Each end of a stone router's cross foot rests on a screw-adjusted levelling foot. This part carries that screw and passes its load into the welded foot.

- Datum: the upright web at the inner end, x = 0, and the floor, z = 0.
- Side plates to weld to: inner faces 184 mm apart, ending at x = 80 mm.
- Levelling foot: M20, upright, at x = 40 mm, midway between the side plates. Its base fills the lowest 7 mm. Its threaded stem ends at z = 60 mm, and a 10 mm lock nut goes on above this part.
- Load: 13 kN upward, with a full table's load and the gantry both over this cross foot.
- Wet floor with stone slurry.
- Quantity: 1200 a year.

Thickness is the real choice here. Taken as a beam between the side plates, the part sees 13,000 x 184 / 4 = 598 N m. The weakest section runs through the hole and is 60 mm wide. At 20 mm thick it carries 598,000 / (60 x 20² / 6) = 150 MPa. A 12 mm plate would reach 415 MPa and yield.

Twenty millimetres also gives the M20 thread an engagement of one diameter, eight turns, so no separate nut has to be welded in.

The piece is a plain S235 block, 80 x 184 mm, laser-cut with its hole. It fills the space between web and side plates, so three edges can be welded. The thread is cut after welding, when heat can no longer distort it. With the underside 9 mm above the floor, the levelling foot's base has 2 mm to spare.

The model, in FreeCAD:

```python
"""Foot boss. The origin is the hole's centre on the underside: x = 40 from the web, z = 9 above the floor."""

import FreeCAD as App
import Part
from FreeCAD import Vector

FOOT_W = 200
FOOT_T = 8
BOSS_L = 80
BOSS_T = 20


def make_foot_plate(length, t=FOOT_T):
    width = FOOT_W - 2 * FOOT_T
    return Part.makeBox(length, width, t, Vector(-length / 2, -width / 2, 0))


boss = make_foot_plate(BOSS_L, BOSS_T)
boss = boss.cut(Part.makeCylinder(20 / 2, BOSS_T))

result = boss
Part.show(result)
```
